- Gives customers a place to fix a small accessory on an aircraft's rear leg.
- Leg: a plain 20 mm tube that must not be drilled. A clamp fitting, 24 mm round, ends at z = 0 on it. Datum: the tube's axis at that level, x away from the aircraft's middle, z up along the tube.
- Accessory: up to 0.2 kg on M3 screws along y at (x, z) = (−34, −2), (−22, −21) and (−44, −24) mm.
- Load: in flight, about 8 N in any direction (4.2 g); in a hard landing, about 30 N along the leg (15 g).
- Outdoors, with rotor vibration.
- 400 a year.

Four hundred small pieces with a tab on a sleeve don't earn a mould, and the load is light. I print them in PA12.

The leg can't be drilled, so the bracket is a sleeve bonded round it: 26 mm outside, 38 long, with a 20.3 mm bore that leaves 0.15 mm all round for adhesive. A 2.5 mm port halfway down lets the adhesive in once the sleeve is in place against the clamp fitting.

The tab is 3 mm thick and reaches 50 mm from the tube's axis, round the three 3.4 mm holes. Its weak direction is sideways. With 8 N at the farthest hole, 31 mm from the sleeve, the root sees about 0.25 N m on a section 28 × 3 mm, or 6 MPa. That is well below what the nylon bears. The landing's 30 N acts in the tab's own plane, where it is far stronger. The tab's corners are rounded at 2.5 mm.

CAD program (FreeCAD, mm):

```python
"""Strut bracket. An accessory mount on each rear strut; its tab points inboard, to -x."""

import FreeCAD as App
import Part
from FreeCAD import Vector

CLEAR = {2.5: 2.9, 3: 3.4, 4: 4.5}
LEG_D = 20
BRACKET_D, BRACKET_L, BRACKET_T, GLUE_PORT_Z, GLUE_PORT_D = 26, 38, 3, -19, 2.5
BRACKET_TAB = [(11, -2), (33, 3), (41, 0), (50, -13), (49, -28), (28, -31), (22, -28), (11, -30)]
BRACKET_HOLES = [(34, -2), (22, -21), (44, -24)]


def rounded(points, radius, thickness):
    corners = [Vector(x, -thickness / 2, z) for x, z in points]
    plate = Part.Face(Part.makePolygon(corners + corners[:1])).extrude(Vector(0, thickness, 0))
    return plate.makeFillet(radius, [e for e in plate.Edges if e.BoundBox.YLength > thickness / 2])


def bore(shape, places, direction, d, depth):
    """Round holes that start at each place and run along the direction."""
    return shape.cut([Part.makeCylinder(d / 2, depth, place, direction) for place in places])


bracket = Part.makeCylinder(BRACKET_D / 2, BRACKET_L, Vector(0, 0, -BRACKET_L))
tab = rounded([(-x, z) for x, z in BRACKET_TAB], 2.5, BRACKET_T)
bracket = bracket.fuse(tab).removeSplitter()
bracket = bore(bracket, [Vector(0, 0, 0)], Vector(0, 0, -1), LEG_D + 0.3, BRACKET_L)
bracket = bore(bracket, [Vector(-x, BRACKET_T, z) for x, z in BRACKET_HOLES], Vector(0, -1, 0), CLEAR[3], 2 * BRACKET_T)
bracket = bore(bracket, [Vector(BRACKET_D / 2, 0, GLUE_PORT_Z)], Vector(-1, 0, 0), GLUE_PORT_D, BRACKET_D / 2)

result = bracket.removeSplitter()
Part.show(result)
```
